We need the gear that drives the wheel axle of a small mop robot. A brass worm lies square across the axle, directly above it: single start, right-handed, module 0.5, 5 mm pitch diameter. The centres are 11.86 mm apart when the wheels hang free and 11.66 mm when the robot's weight lifts the axle in its journals.

The worm turns at 5,400 rpm and the axle should turn at 150. The axle is a 3 mm steel rod, knurled where the gear sits. Rolling takes about 0.007 N m, but 0.11 N m passes when both tyres skid. The housing leaves a slot from 2.7 mm on one side of the worm's centre plane to 8.7 mm on the other, and 10.2 mm of radius. It runs greased, in damp air. Yearly number: 100,000.

The speeds ask for 36:1, so a single-start worm needs 36 teeth. At module 0.5 the pitch diameter is 18 mm and the nominal centre distance 11.5 mm. The given distance leaves 0.16 mm over that even with the axle lifted, so the teeth don't bind.

Acetal runs quietly on brass and wears little with grease. The blank is injection moulded. The teeth lean 5.7° to follow the worm's thread, and no straight pull would free them, so they are hobbed afterwards.

A skid puts 0.11/0.009 = 12 N on the teeth. With 4 mm of face that is 12/(4 × 0.5 × 0.38) = 16 MPa, well within acetal's strength.

The slot has more room on one side, so the hub grows that way, to 8 mm from the centre plane. This gives the 2.92 mm bore 10 mm of grip on the knurl. Both faces are cored out to a 1.8 mm web, which keeps the moulding even and the rim round.

The part in CadQuery (millimetres):

```python
"""Axle worm wheel."""

from math import acos, atan2, cos, degrees, pi, radians, sin, tan
import cadquery as cq


def polar(r, angle, centre=(0, 0)):
    return centre[0] + r * cos(radians(angle)), centre[1] + r * sin(radians(angle))


DRAFT = 0.75
SLOPE = tan(radians(DRAFT))
KNURL_BORE = 2.92
HUB_D = 6.4
HUB_L = 8
WORM_M = 0.5
WORM_PITCH_D = 5
AXLE_TEETH = 36
WORM_FACE = 4
LEAD_ANGLE = degrees(atan2(WORM_M, WORM_PITCH_D))  # also the helix angle of the wheel's teeth
THINNING = 0.1
WORM_THINNING = 0.02


def turned(section):
    """Revolves a section of (radius, height) points about z."""
    return cq.Workplane("XZ").polyline(section).close().revolve(360, (0, 0), (0, 1))


def gear_outline(module, teeth, addendum=1, dedendum=1.25, thinning=THINNING):
    """Involute teeth, the first one on +x."""
    pitch_r = module * teeth / 2
    base, tip, root = pitch_r * cos(radians(20)), pitch_r + addendum * module, pitch_r - dedendum * module
    start = max(base, root)

    def half_angle(r):
        involute = tan(acos(base / r)) - acos(base / r)
        return degrees((pi * module / 2 - thinning) / (2 * pitch_r) + tan(radians(20)) - radians(20) - involute)

    foot, flank = half_angle(start), (2 * start + tip) / 3
    gear = cq.Workplane("XY").moveTo(*polar(root, -foot))
    for k in range(teeth):
        middle = 360 * k / teeth
        if root < start:
            gear = gear.lineTo(*polar(start, middle - foot))
        gear = (
            gear.threePointArc(polar(flank, middle - half_angle(flank)), polar(tip, middle - half_angle(tip)))
            .lineTo(*polar(tip, middle + half_angle(tip)))
            .threePointArc(polar(flank, middle + half_angle(flank)), polar(start, middle + foot))
        )
        if root < start:
            gear = gear.lineTo(*polar(root, middle + foot))
        gear = gear.lineTo(*polar(root, middle + 360 / teeth - foot))
    return gear.close().val()


def worm_wheel_teeth(teeth, middle):
    """Right-handed helical teeth that lie along the worm's thread."""
    twist = degrees(WORM_FACE / 2 * tan(radians(LEAD_ANGLE)) / (WORM_M * teeth / 2))
    section = gear_outline(WORM_M, teeth, dedendum=1.15, thinning=WORM_THINNING)  # the hob rounds the roots
    sections = [
        section.moved(cq.Location((0, 0, middle + side * WORM_FACE / 2), (0, 0, 1), side * twist))
        for side in (-1, 1)
    ]
    return cq.Workplane(obj=cq.Solid.makeLoft(sections, True))


def recess(r0, r1, face, floor):
    """Cores a wheel out between its hub and its rim."""
    lean = abs(face - floor) * SLOPE
    return turned([(r0, face), (r1, face), (r1 - lean, floor), (r0 + lean, floor)])


half = WORM_FACE / 2
wheel = worm_wheel_teeth(AXLE_TEETH, 0)
for side in (1, -1):
    wheel = wheel.cut(recess(HUB_D / 2 + 0.1, WORM_M * AXLE_TEETH / 2 - 2.2, side * half, side * 0.9))

# hub, wider at the root by the draft
hub_r = (HUB_D - 0.2) / 2
wheel = wheel.union(turned([(0, half), (hub_r + (HUB_L - half) * SLOPE, half), (hub_r, HUB_L), (0, HUB_L)]))

# bore with a lead-in at the mouth
bore_r, lead = KNURL_BORE / 2, 0.3
wheel = wheel.cut(
    turned([(0, -half), (bore_r + lead, -half), (bore_r, -half + lead), (bore_r, HUB_L), (0, HUB_L)])
)

result = wheel
```
